Racing quadcopter, four rotors, two of them turning clockwise seen from above: this is the propeller for those two. We need 2,000 a year, plus spares, because pupils break them.

It drops onto a 5 mm stud and sits on an 11 mm face. The stud stands 13.7 mm above that face. A flanged M5 nut clamps the propeller; its flange is 11.6 mm across, its thread is 5 mm long, and its nylon ring lies between 5 and 6.9 mm up and must grip.

Neighbouring rotor axes are 154 mm apart, and I want at least 20 mm between discs. At full throttle it turns at 21,000 rpm, takes 0.08 N m and should lift about 6 N. The craft should reach 100 km/h, so leave margin for slip. It hits grass and gates.

Speed and spacing set the blade. At 127 mm diameter the discs stay 27 mm apart. A pitch of about 107 mm over the outer part gives 107 mm x 350 turns/s = 37 m/s, or 134 km/h before slip.

I mould it in polycarbonate, which bends a good way before it breaks. Three blades flatten from about 22 degrees at 40 mm radius to 14 at the tip. Further in they keep close to the hub's height instead of steepening: they pass it by at most 0.3 mm above and 0.1 mm below, well outside the nut and the 11 mm face. A plain two-part mould opens along the axis. Thickness falls from 3.4 mm at 10 mm radius to 1.3 mm at the tip. The nose is round, and the trailing edge is 0.6 mm thick so that it fills.

The hub is 13.6 mm across, which supports the whole nut flange. It is 7 mm high, so the stud reaches 1.7 mm into the nylon ring. Three 2.2 mm pockets from below, 5 mm deep, thin the heavy plastic under the blade roots.

The model, in FreeCAD:

```python
"""Propeller CW."""

import FreeCAD as App
import Part
from FreeCAD import Vector

prop_r, blades, prop_hub_d, prop_hub_h, prop_bore = 63.5, 3, 13.6, 7, 5.05
core_d, core_at, core_depth = 2.2, 4.7, 5  # pockets under the blades' roots
nose_land, tail_land, tip_round = 0.2, 0.6, 4.5  # a round nose with a land for the parting; the trailing edge is the thinnest that the shop's mould fills
blade_rows = [(2, 5.1, 4.2, -5.1, 1.6, 5.2), (6, 5.6, 5.0, -5.6, 1.3, 4.6), (10, 6.3, 5.9, -6.3, 0.7, 3.4), (15, 6.8, 6.5, -7.1, 0.3, 2.4), (22, 7.4, 6.8, -8.2, 0.2, 1.9),
              (30, 7.7, 6.9, -8.8, 0.2, 1.7), (39, 7.7, 6.8, -8.5, 0.3, 1.5), (48, 7.3, 6.5, -7.5, 1.1, 1.4), (56, 6.4, 6.0, -6.1, 2.2, 1.35), (64.5, 4.7, 5.4, -4.0, 3.2, 1.3)]

Z = Vector(0, 0, 1)


def camber(row, s):
    """The middle of the clockwise blade's section at s, from 0 (leading edge) to 1 (trailing edge)."""
    r, y0, z0, y1, z1, t = row
    return Vector(r, -(y0 + (y1 - y0) * s), z0 + (z1 - z0) * s + 0.2 * (y0 - y1) * s * (1 - s))


def spline(points, parameters):
    curve = Part.BSplineCurve()
    curve.interpolate(Points=points, Parameters=parameters)
    return curve.toShape()


def blade_section(row):
    steps = (0, 0.015, 0.06, 0.16, 0.33, 0.55, 0.78, 1)
    fullness = (0, 0.36, 0.68, 0.92, 1, 0.92, 0.64, 0)
    lands, along = [nose_land + (tail_land - nose_land) * s for s in steps], [s ** 0.6 for s in steps]
    back, face = ([camber(row, s) + Vector(0, 0, side * (land + (row[5] - land) * f) / 2) for s, f, land in zip(steps, fullness, lands)] for side in (1, -1))
    return Part.Wire([spline(back, along), Part.makeLine(back[-1], face[-1]), spline(face, along), Part.makeLine(face[0], back[0])])


def make_blade():
    blade = Part.makeLoft([blade_section(row) for row in blade_rows], True, False, False, 8)
    corner = Vector(prop_r - 1.9, -4.4, 0)
    tip = [(0, 12), (prop_r + 1.2, 12), (corner.x, corner.y), (prop_r - 14, -9), (0, -12)]
    points = [Vector(x, y, -2 * prop_hub_h) for x, y in tip]
    outline = Part.Face(Part.makePolygon(points + points[:1])).extrude(Vector(0, 0, 4 * prop_hub_h))
    outline = outline.makeFillet(tip_round, [e for e in outline.Edges if e.CenterOfMass.distanceToPoint(corner) < 0.01])
    return blade.common(outline)


def make_propeller_cw():
    blade = make_blade()
    angles = [i * 360 / blades for i in range(blades)]
    prop = Part.makeCylinder(prop_hub_d / 2, prop_hub_h)
    prop = prop.makeFillet(0.4, [e for e in prop.Edges if e.CenterOfMass.z > prop_hub_h - 0.01])
    prop = prop.fuse([blade.rotated(Vector(), Z, a) for a in angles]).removeSplitter()
    prop = prop.cut(Part.makeCylinder(prop_bore / 2, prop_hub_h))
    core = Part.makeCone(core_d / 2, core_d / 2 - 0.1, core_depth, Vector(core_at, 0, 0))
    return prop.cut([core.rotated(Vector(), Z, a) for a in angles])


result = make_propeller_cw()
Part.show(result)
```
